- Role: carries the two bearings of a belt idler, so that idler, bearings and sleeve drop into a housing as one unit before the axle pin goes in.
- Pin: 6 mm, pushed through from the side and held in the housing.
- Housing: inner walls 29 mm apart.
- Bearings: bore 8 mm, width 6 mm, inner ring 11.5 mm over its shoulder. Their inner faces stand 8 mm apart, centred between the walls.
- The idler touches only the outer rings.
- Load: 283 N across the axle, always from the same side. The sleeve stands still.
- 800 a year, indoors.

Between a 6 mm pin and an 8 mm bearing there is room for a thin tube only. With a 6.1 mm bore, which lets the pin slide in, the wall is 0.95 mm. That needs steel; the pin inside takes the bending.

A collar 8 mm wide sets the distance between the bearings. Its 10.5 mm diameter stays below the 11.5 mm shoulder of the inner ring, so it can't rub on seal or outer ring. The journals are 8.007 mm, for a light press.

The sleeve is 28.85 mm long. It stands between the housing's walls with 0.15 mm of play, which keeps the idler in line with no spacers.

Free-cutting bar turns cleanly. Both journals are made in one chucking so that they run true to each other, and the piece is blackened against rust.

CAD program (FreeCAD, mm):

```python
"""Idler sleeve."""

import FreeCAD as App
import Part
from FreeCAD import Vector

BEARING_698_BORE, BEARING_698_WIDTH = 8, 6
BELT_WIDTH = 20
IDLER_ROOM = 14.5  # from the middle to a wall of the box
IDLER_WIDTH = BELT_WIDTH
IDLER_COLLAR = 10.5
IDLER_FIT = 0.007
IDLER_PIN = 6
IDLER_PIN_PLAY = 0.1
IDLER_END_PLAY = 0.15
BOLT_EDGE = 0.3
IDLER_SHOULDER = IDLER_WIDTH / 2 - BEARING_698_WIDTH


def turned(outline):
    """The half section (radius, z) of a round piece."""
    points = [Vector(r, 0, z) for r, z in outline]
    return Part.Face(Part.makePolygon(points + points[:1]))


def sleeve_outline():
    """From one end to the other. The inner rings are pressed up to the collar, and the ends stand between the walls of the box."""
    half, journal, c = IDLER_ROOM - IDLER_END_PLAY / 2, (BEARING_698_BORE + IDLER_FIT) / 2, BOLT_EDGE
    end = [(IDLER_COLLAR / 2, IDLER_SHOULDER), (journal, IDLER_SHOULDER), (journal, half - c), (journal - c, half)]
    return [(r, -z) for r, z in reversed(end)] + end


outline, bore = sleeve_outline(), (IDLER_PIN + IDLER_PIN_PLAY) / 2
section = turned([(bore, outline[0][1]), *outline, (bore, outline[-1][1])])

result = section.revolve(Vector(0, 0, 0), Vector(0, 0, 1), 360)
Part.show(result)
```
